Protection depends on a current transformer that still reads truly during a fault. Design its magnetic ring.
- Primary: one turn through the middle. It must measure 100 A at 50 Hz, fully offset at X/R 10, which multiplies the peak flux by 11.
- Secondary: 2,000 turns of 0.17 mm copper wire wound round the ring, working into an estimated 63 ohm at 20 °C, its own resistance included.
- Room for ring and winding together: 7.8 mm inside diameter, 26.2 mm outside diameter, 16.6 mm high.
- The wire's thin enamel lies directly on the ring and must not be cut.
- Air round the relay reaches 55 °C.
- Every relay has four, which makes 80,000 a year.

Flux sets the section. 100 A gives 50 mA in the secondary, and 0.05 x 63 = 3.15 V. The ring is 4.5 x 12 = 54 mm², of which some 51 mm² is steel. The peak is then √2 x 3.15 / (2π x 50 x 2000 x 51e-6) = 0.14 T. Full offset makes it 1.5 T. Ferrite would saturate far below that. Grain-oriented steel stays under the 1.7 T I allow with the wire at 20 °C, but would reach about 1.8 T with it at 70 °C, which must be tested.

I wind the ring from one long strip, anneal it at about 800 °C and only then bond it. Bending round so small a bore strains the steel, and without the anneal it would take far more magnetising current at 1.5 T and the reading would suffer. The flux then follows the rolling direction all the way round and crosses no cut gap.

The bore is 14 mm to make room for the wire. With a 0.2 mm coat, 97 mm² remains down to the 7.8 mm limit, and 2,000 turns hold 45 mm² of copper, 47%. A 12 mm bore would raise this to 78%, too dense for a ring winder.

The 23 mm outside and 12 mm height leave space for the turns there. The edges are tumbled and the ring is epoxy coated, so they cannot cut the enamel.

The model, in build123d:

```python
"""CT core."""

from build123d import *

CORE_ID = 14
CORE_OD = 23
CORE_H = 12
WOUND_H = 16.6
CUP_WALL = 1
CORE_Z = CUP_WALL + WOUND_H / 2


def rects(w, h, z, at=((0, 0),), r=0):
    with BuildSketch(Plane.XY.offset(z)) as sketch:
        with Locations(*at):
            RectangleRounded(w, h, r) if r else Rectangle(w, h)
    return sketch.sketch


coat = 0
inner = CORE_ID - 2 * coat
outer = CORE_OD + 2 * coat
height = CORE_H + 2 * coat
r = coat

with BuildPart() as part:
    with BuildSketch(Plane.XZ), Locations(((inner + outer) / 4, CORE_Z)):
        add(rects((outer - inner) / 2, height, 0, r=r))
    revolve(axis=Axis.Z)

result = part.part
```
